The deck of our tracked carrier must come off its two track units with ordinary spanners. This part ends each deck beam and forms the joint.

Heights are above ground. The beam is a tube 60 mm wide and 40 mm high, centred at 390 mm. Two 4 mm gussets stand under it, 25 mm either side of its centreline, and reach down to 328 mm against this part. The track unit offers a flat vertical face with four M10 threads, at 312 and 435 mm, each 14 mm either side of the centreline. The bolts have 22.3 mm flanges. Between beam end and track unit there are 5 mm.

Under load the beam's end turns so that the joint opens at the bottom. Worst case is 420 N m on one joint. Welded frames vary by about a millimetre. Make 1,800 a year.

A flat plate fills the 5 mm gap. It is laser cut from S355, welded to beam and gussets, and powder coated with the deck, with the clamped faces masked so that no paint creeps under the bolts.

It is 72 mm wide, 6 mm more than the beam on each side for the weld, and runs from 296 to 450 mm to surround both bolt rows. As the joint opens, the beam bears on its top edge at 410 mm, 98 mm above the lower row, so 420 N m pulls on the lower pair with 4.3 kN, little for M10. The plate bends between that row and the gussets' lower ends, 16 mm above: 4,300 x 16 / 300 mm³ = 229 MPa, about two thirds of yield.

The holes are 12.5 mm, which takes up the frames' variation, and the flanges still cover them. Between the lower flanges and the gussets there remain nearly 5 mm for the weld. The corners have a 6 mm radius.

The part in FreeCAD (millimetres):

```python
"""Deck pad. Its origin is on the beam's axis, 390 mm above ground, in the middle of the plate's thickness."""

import FreeCAD as App
import Part
from FreeCAD import Vector

SIDES = -1, 1
WIDE = {4: 5.5, 5: 7, 6: 8, 8: 10.5, 10: 12.5}  # screw holes across bends and welds
TUBE_H = 50
FRAME_Z = 460
RAIL_Z = FRAME_Z - TUBE_H / 2
BEAM_W = 60
BEAM_Z = 390
PAD_T, PAD_Z = 5, (296, 450)
PAD_BOLT_Y, PAD_BOLT_ZS = 14, (312, RAIL_Z)

width = BEAM_W + 12
pad = Part.makeBox(PAD_T, width, PAD_Z[1] - PAD_Z[0], Vector(-PAD_T / 2, -width / 2, PAD_Z[0] - BEAM_Z))
pad = pad.makeFillet(6, [e for e in pad.Edges if abs(e.Length - PAD_T) < 1e-6])

holes = [
    Part.makeCylinder(WIDE[10] / 2, PAD_T + 2, Vector(-PAD_T / 2 - 1, k * PAD_BOLT_Y, z - BEAM_Z), Vector(1, 0, 0))
    for k in SIDES
    for z in PAD_BOLT_ZS
]
pad = pad.cut(holes)

result = pad
Part.show(result)
```
